This sheet is one layer of a stator tooth. Twelve such teeth, each 104 mm long and wound separately by machine, are then pushed together along the axis into a ring. The ring must hold together while it is lifted.

All sizes are from the motor's axis. The rotor has eight poles, is 95.6 mm across and reaches 3000 rpm. Each tooth carries 2 mWb and a coil of 54 turns of 1.25 mm wire, on plastic 1 mm thick. Outside lies an aluminium frame bored to 162 mm, which may be heated to 150 °C for fitting. With the frame at 100 °C and the core at 110 °C it must still hold 71.1 N m. A 6 mm pin stands in the frame at the top and reaches in to a radius of 77.3.

We use about 25 million sheets a year.

At 25 million a year the sheet has to leave the press finished. It is blanked from 0.5 mm M400-50A, coated with bonding varnish; 208 make a tooth.

The tooth is 16 mm wide, so it works at 2 mWb / (16 x 104 mm²) = 1.2 T. Its shoe widens to 22 mm to gather flux from the rotor, and leaves about 3 mm to the next shoe.

One yoke edge has a round tongue of 1.5 mm radius, the other a groove 0.03 mm larger in radius. The tongue's centre lies 0.9 mm beyond the joint, so its neck is 2.4 mm against 3 mm at its widest. Teeth slide in along the axis and cannot pull apart sideways.

The back is cut to 162.22 mm. Of that 0.22 mm of interference, 0.09 is left at running heat. A notch 6.3 mm wide clears the pin. Every sheet has it, so one tool serves all twelve teeth.

The part in CadQuery (millimetres):

```python
"""Stator lamination. One tooth with its share of the yoke: a tongue on one edge, a groove on the other, a notch in its back."""

from math import cos, degrees, radians, sin, tan
import cadquery as cq

FLANGE = 180
TEETH = 12
STATOR_D = 162
STATOR_BORE = 97.2
LAMINATION_T = 0.5
TOOTH_W, YOKE_Y, SHOE_W, SHOE_Y, NECK_Y = 16, 71, 22, 49, 51.2
TONGUE_R, TONGUE_CIRCLE, TONGUE_NECK = 1.5, 154.4, 0.9  # the tongue's middle stands beyond the joint, so the teeth hook into each other
STATOR_SHRINK = 0.22  # the frame goes on at 150 C; with it at 100 C and the core at 110 C, 0.09 is left, which holds 800 N m
NOTCH = (6.3, 4)


def slope(angle):
    return tan(radians(angle))


def polar(radius, angle):
    return radius * cos(radians(angle)), radius * sin(radians(angle))


HALF = FLANGE / 2
SECTOR = 360 / TEETH

edge, neck = slope(SECTOR / 2), degrees(2 * TONGUE_NECK / TONGUE_CIRCLE)
right = [(SHOE_W / 2, SHOE_Y - 5), (SHOE_W / 2, SHOE_Y), (TOOTH_W / 2, NECK_Y), (TOOTH_W / 2, YOKE_Y), (YOKE_Y * edge, YOKE_Y), (HALF * edge, HALF)]

ring = cq.Workplane("XY").circle((STATOR_D + STATOR_SHRINK) / 2).circle(STATOR_BORE / 2).extrude(LAMINATION_T)
notch = (
    cq.Workplane("XY")
    .moveTo(0, STATOR_D / 2)
    .rect(NOTCH[0], 2 * NOTCH[1])
    .extrude(LAMINATION_T)
    .edges("|Z")
    .fillet(0.5)
)
tongue = (
    cq.Workplane("XY")
    .moveTo(*polar(TONGUE_CIRCLE / 2, 90 + SECTOR / 2 + neck))
    .circle(TONGUE_R)
    .extrude(LAMINATION_T)
)
groove = (
    cq.Workplane("XY")
    .moveTo(*polar(TONGUE_CIRCLE / 2, 90 - SECTOR / 2 + neck))
    .circle(TONGUE_R + 0.03)
    .extrude(LAMINATION_T)
)

lamination = (
    cq.Workplane("XY")
    .polyline(right + [(-x, y) for x, y in right[::-1]])
    .close()
    .extrude(LAMINATION_T)
    .intersect(ring)
    .cut(notch)
    .union(tongue)
    .cut(groove)
)

result = lamination
```
